Hollow motor shaft for a robot's large joints, 400 a year. Positions are mm back from its front end.

- Front: the gear's wave generator, bore 40.04, over the first 2; four M3×10 screws on a 29 circle, through a 4 mm web.
- Ball bearing 40 × 52 × 7, from 2 to 9.
- Magnet rotor, bore 51, from 16 to 32, bonded; slid on from the rear.
- Ball bearing 35 × 44 × 5, from 33.3 to 38.3.
- Brake hub, bore 32 with two flats 30.8 apart, from 41.5 to 46.
- Encoder ring, bore 32, from 48.5 to the rear end at 51.5, bonded.
- Inside: a 17 mm tube runs through and turns separately. It needs a lip seal, 23 outside, from 43 to 46, and a bearing, 26 outside, from 46.5 to 51.5.

Torque peaks at 2.3 N m, at up to 2,500 rpm. Low inertia helps.

Everything slides on from one end or the other, so the diameters step down both ways from a 55 mm collar that stops the rotor. Forward come 43 mm as the front bearing's shoulder and 40 mm for its seat; rearward 51, 37, 35 and 32 mm. The outside bearing seats are 0.01 mm over size to press, and the bore for the tube's bearing is 0.01 mm under. The rotor's seat is 0.03 mm under, for the bond.

Torque is small, so I use 7075-T6 rather than steel: it has about a third of the mass, and its threads are still strong. All seats are turned.

The front bore is 18 mm, which clears the tube by 0.5 mm and puts the M3 threads midway in the wall, with 4 mm of metal on each side. Behind, it opens to 21 mm. The tube's bearing and seal sit in the rear end. There the two milled flats leave the thinnest wall, 2.4 mm, enough for 2.3 N m.

The model, in build123d:

```python
"""Large rotor shaft. Its front end lies at z = -35, and it runs back toward -z."""

import math
from dataclasses import dataclass
from build123d import *

PITCH = {2: 0.4, 2.5: 0.45, 3: 0.5, 4: 0.7, 5: 0.8, 6: 1.0}
WASHERS = {3: (3.2, 6, 0.5), 4: (4.3, 9, 0.8), 5: (5.3, 10, 1)}  # ISO 7089, and ISO 7092 for M3; 300 HV: bore, outside, thickness
ARM_CABLE = 4.5
LEAD_IN = 0.4
SLIP = 0.02
TIGHT = 0.02
BOND = 0.05
BEARING_SEAT = 3
RING_PILOT = 1
HUB_PROUD = 7
PILOT_T = 5
FOIL_T = 0.2
FLAT = 0.6
GEAR_WALL = 9.5
PLUG_WEB = 4
SHIELD_T = 1
SPIGOT = 1
ROTOR_OVER = 1.5
SHAFT_SEAL = 3
BRAKE_FLANGE = 2
STANDOFF = 6
BOARD_T = 1.6
RING_GAP = 0.5
ENCODER_T = 2


@dataclass(frozen=True)
class Drive:
    """One size of joint drive. z = 0 is the back of its flange, and the output looks toward +z."""
    name: str
    frame: int  # size of the strain wave gear
    torque: tuple  # rated, peak, N m; at 70 % efficiency the motor gives 98 N m for good
    bearing: tuple  # crossed roller bearing: bore, outside, width, rollers' circle, roller
    flange: tuple  # outside, bolt circle, screws to the link
    spline: tuple  # circular spline and stator: outside; width, bolt circle, screws, thread, screw length
    cup: tuple  # flexspline: length, boss, boss thickness, bore, bolt circle, screws, thread, screw length
    motor: tuple  # stack, end winding, stator bore, rotor bore, N m, bare rim, sleeve of its three leads
    rotor_bearing: tuple  # bore, outside, width
    rear_bearing: tuple  # the same, of the one in the end shield
    tube_bearing: tuple  # number, bore, outside, width
    tube_bore: float
    cable: float  # the harness that runs through it
    plug: tuple  # wave generator's screws: circle, thread, length
    shaft_rear: float
    hub: tuple  # seal seat, pilot, bolt circle, link's thread, its screw length, link's web, disc's thread, its screw length
    disc: tuple  # outside, thickness, centre, spoke width, radius that the slots reach, slot; under 350 MPa at peak torque
    brake: tuple  # coil body, length, N m: it holds the rated load, slips under the joint's peak, and gives to a person's push
    board: tuple  # outside, circle free of parts, standoffs' circle, bore, place of the motor's plug
    torque_board: tuple  # outside, bore
    grams: tuple  # bearing, gear set, stator, rotor, brake

    body = property(lambda s: s.spline[0] + 9)
    seat = property(lambda s: s.flange[0] + 1.5)  # the link's room round the flange
    brake_pcd = property(lambda s: s.spline[0] + 4.3)
    teeth = property(lambda s: s.frame * 2.54)
    tube = property(lambda s: s.tube_bearing[1])
    front = property(lambda s: BEARING_SEAT + s.bearing[2])
    rim = property(lambda s: s.front - RING_PILOT)  # where housing and bearing ring meet
    face = property(lambda s: s.front + HUB_PROUD)
    head = property(lambda s: s.face + PILOT_T)
    cup_z = property(lambda s: -s.disc[1])  # the torque disc lies on the hub's end, at z = 0
    boss_z = property(lambda s: s.cup_z - FOIL_T)
    spline_z = property(lambda s: s.boss_z - s.cup[0])
    bearing_z = property(lambda s: s.spline_z - 1 - s.rotor_bearing[2])
    wall_z = property(lambda s: s.spline_z - GEAR_WALL)
    stack_z = property(lambda s: s.wall_z - 1.5 - s.motor[1] - s.motor[0])
    rear = property(lambda s: s.stack_z - s.motor[1] - 2.5)
    shield_z = property(lambda s: s.rear - SHIELD_T)
    tail_z = property(lambda s: s.shield_z + SPIGOT + 0.2)  # of the rear bearing
    lining_z = property(lambda s: s.shield_z - BRAKE_FLANGE)
    brake_z = property(lambda s: s.shield_z - s.brake[1])
    seal_z = property(lambda s: s.brake_z + s.tube_bearing[3] + 0.5)
    board_z = property(lambda s: s.brake_z - STANDOFF)
    tube_z = property(lambda s: s.brake_z - 2 * RING_GAP - ENCODER_T)
    back_z = property(lambda s: s.board_z - BOARD_T)
    bore_depth = property(lambda s: s.face - s.cup_z - s.hub[7])  # of the disc screws' counterbores
    screw_seat = property(lambda s: s.hub[2] + WASHERS[s.hub[3]][1] + 1)  # milled on the back of a cast web
    dowel_r = property(lambda s: s.hub[0] / 2 - 2.8)
    lead_r = property(lambda s: (s.cup[3] + s.hub[1]) / 4)
    notch_y = property(lambda s: s.brake[0] / 2 - 5.5)  # where the leads' way through shield and brake begins


LARGE = Drive("Large", 25, (85, 157), (60, 90, 13, 74.2, 4.9), (106, 100, 12), (85, 10, 75, 12, 4, 16), (31.8, 40, 5, 20, 30, 8, 4, 10), (13, 5.5, 63, 51, 1.4, 2.2, 4.3),
              (40, 52, 7), (35, 44, 5), (6803, 17, 26, 5), 14, ARM_CABLE, (29, 3, 10), 32, (68, 36, 52, 5, 16, 6, 4, 20), (64, 4, 37, 10, 28.3, 4), (82, 12, 1.2),
              (70, 19, 60, 12, 15.5), (33, 20.4), (300, 420, 332, 113, 255))
PLUG_SCREWS = 4


def polar(r, angle):
    return r * math.cos(math.radians(angle)), r * math.sin(math.radians(angle))


def circle(pcd, count, start=0):
    return [polar(pcd / 2, start + 360 * k / count) for k in range(count)]


def rod(d, z0, z1, at=(0, 0)):
    return Solid.make_cylinder(d / 2, abs(z1 - z0), Plane((*at, min(z0, z1))))


def block(xs, ys, zs):
    return Solid.make_box(*(abs(b - a) for a, b in (xs, ys, zs)), Plane((min(xs), min(ys), min(zs))))


def tapped(d, z, depth, spots):
    """Blind threads from the face at z; a negative depth goes down."""
    return [rod(d, z, z + depth, at) + rod(round(d - PITCH[d], 2), z, z + depth + math.copysign(2 * PITCH[d], depth), at) for at in spots]


def corners(points):
    """A closed outline as (start, middle of an arc or None, end). A point's third value is a chamfer, or a radius if negative."""
    runs = []
    for k, point in enumerate(points):
        here, size = Vector(point[:2]), point[2] if len(point) > 2 else 0
        back, on = ((Vector(points[(k + step) % len(points)][:2]) - here).normalized() for step in (-1, 1))
        half = math.radians(back.get_angle(on)) / 2
        reach = size if size >= 0 else -size / math.tan(half)
        middle = here + (back + on).normalized() * (-size / math.sin(half) + size) if size < 0 else None
        runs.append((here + back * reach, middle, here + on * reach))
    lines = [(run[2], None, after[0]) for run, after in zip(runs, runs[1:] + runs[:1])]
    return [piece for pair in zip(runs, lines) for piece in pair if (piece[2] - piece[0]).length > 1e-6]


def outline(points):
    return Face(Wire([Edge.make_line(a, b) if middle is None else Edge.make_three_point_arc(a, middle, b) for a, middle, b in corners(points)]))


def section(points):
    """A half section of radius and z, ready to revolve."""
    return Plane.XZ * outline(points)


def cut(*tools):
    add([tool for group in tools for tool in (group if isinstance(group, list) else [group])], mode=Mode.SUBTRACT)


FAR = 200  # reach of a trimming cut


def plug_screw_spots(s):
    return circle(s.plug[0], PLUG_SCREWS)


def shaft_section(s):
    nose, tail, rotor, rear = (s.rotor_bearing[0] + TIGHT / 2) / 2, (s.rear_bearing[0] + TIGHT / 2) / 2, (s.motor[3] - 0.03) / 2, (s.shaft_rear - SLIP) / 2
    front, collar, stop, seat = s.spline_z + 1, s.stack_z + s.motor[0] + ROTOR_OVER, s.tail_z + s.rear_bearing[2], s.brake_z + s.tube_bearing[3]
    step, bore, wide, seal = s.rotor_bearing[0] / 2 + 1.5, s.tube / 2 + 0.5, (s.tube_bearing[2] - TIGHT / 2) / 2, s.tube / 2 + SHAFT_SEAL
    return [(wide, s.brake_z, LEAD_IN), (rear, s.brake_z, LEAD_IN), (rear, s.lining_z), (tail, s.lining_z, 0.3), (tail, stop), (tail + 1, stop), (tail + 1, s.stack_z - ROTOR_OVER),
            (rotor, s.stack_z - ROTOR_OVER, 0.2), (rotor, collar), (s.motor[3] / 2 + 2, collar), (s.motor[3] / 2 + 2, collar + 2), (step, collar + 2), (step, s.bearing_z), (nose, s.bearing_z),
            (nose, front, LEAD_IN), (bore, front), (bore, front - 14), (seal - 1, front - 14), (seal - 1, s.seal_z + SHAFT_SEAL), (seal, s.seal_z + SHAFT_SEAL), (seal, seat, 0.3), (wide, seat)]


def shaft_thread(s):
    return s.plug[2] - PLUG_WEB + 1.5


def brake_flats(s, play=0):
    """What two flats take off the seat of the brake's hub."""
    across = s.shaft_rear / 2 - FLAT - play / 2
    return [block((side * across, side * FAR), (-FAR, FAR), (s.brake_z - 1, s.lining_z)) for side in (-1, 1)]


s = LARGE

with BuildPart() as shaft:
    revolve(section(shaft_section(s)), Axis.Z)
    cut(tapped(s.plug[1], s.spline_z + 1, -shaft_thread(s), plug_screw_spots(s)), brake_flats(s, BOND))

result = shaft.part
```
